Where a signal receptacle is screwed to a motor's encoder housing, water must stay out. Everything is centred on the receptacle.

- Receptacle flange: 38.1 mm square, barrel 28.6 mm across passing through
- Housing pad: machined flat, 39.9 mm wide at its narrowest, with a 29.5 mm hole
- Four M3 screws on a 29.36 mm square; their threads go through into the housing and are sealed with compound
- Flange and pad are to end up 0.8 mm apart
- IP67 with the plug mated; up to 100 °C, oil splashes
- The receptacle is lifted off now and then for soldering
- 2,000 a year

Since the screw threads carry their own sealant, the screws may pass straight through the gasket, and it can be a plain square with five holes. I cut it from 1 mm nitrile sheet on a steel-rule die. Nitrile stands the oil, and it comes off again when the receptacle is lifted.

The outside is 39.6 mm square with 3 mm corners. That is 0.75 mm more than the flange on each side, so a slightly crooked gasket still lies under the whole flange, and it stays on the pad. The 29.5 mm opening matches the pad's hole and clears the barrel by 0.45 mm. Holes of 3.4 mm pass the screws, and between them and the opening 4.3 mm of rubber is left.

At 0.8 mm the squeeze is 20%. No metal stop sets it, so the screws need a fixed torque.

CAD program (CadQuery, mm):

```python
"""Signal gasket."""

import cadquery as cq

GASKET_T = 1
SHELL_20 = (38.1, 29.36, 3.2, 2.8, 31.75, 19, 28.6, 7)
PAD_HOLE = 29.5
CLEARANCE = {3: 3.4, 4: 4.5, 5: 5.5, 6: 6.6, 8: 9, 10: 11}


def square(pitch):
    return [(a * pitch / 2, b * pitch / 2) for a, b in ((1, 1), (-1, 1), (-1, -1), (1, -1))]


SIGNAL_SCREWS = square(SHELL_20[1])

sheet = (
    cq.Workplane("XY")
    .box(SHELL_20[0] + 1.5, SHELL_20[0] + 1.5, GASKET_T, centered=(True, True, False))
    .edges("|Z")
    .fillet(3)
    .faces(">Z")
    .workplane(origin=(0, 0, GASKET_T))
    .hole(PAD_HOLE)
    .pushPoints(SIGNAL_SCREWS)
    .hole(CLEARANCE[3])
)

result = sheet
```
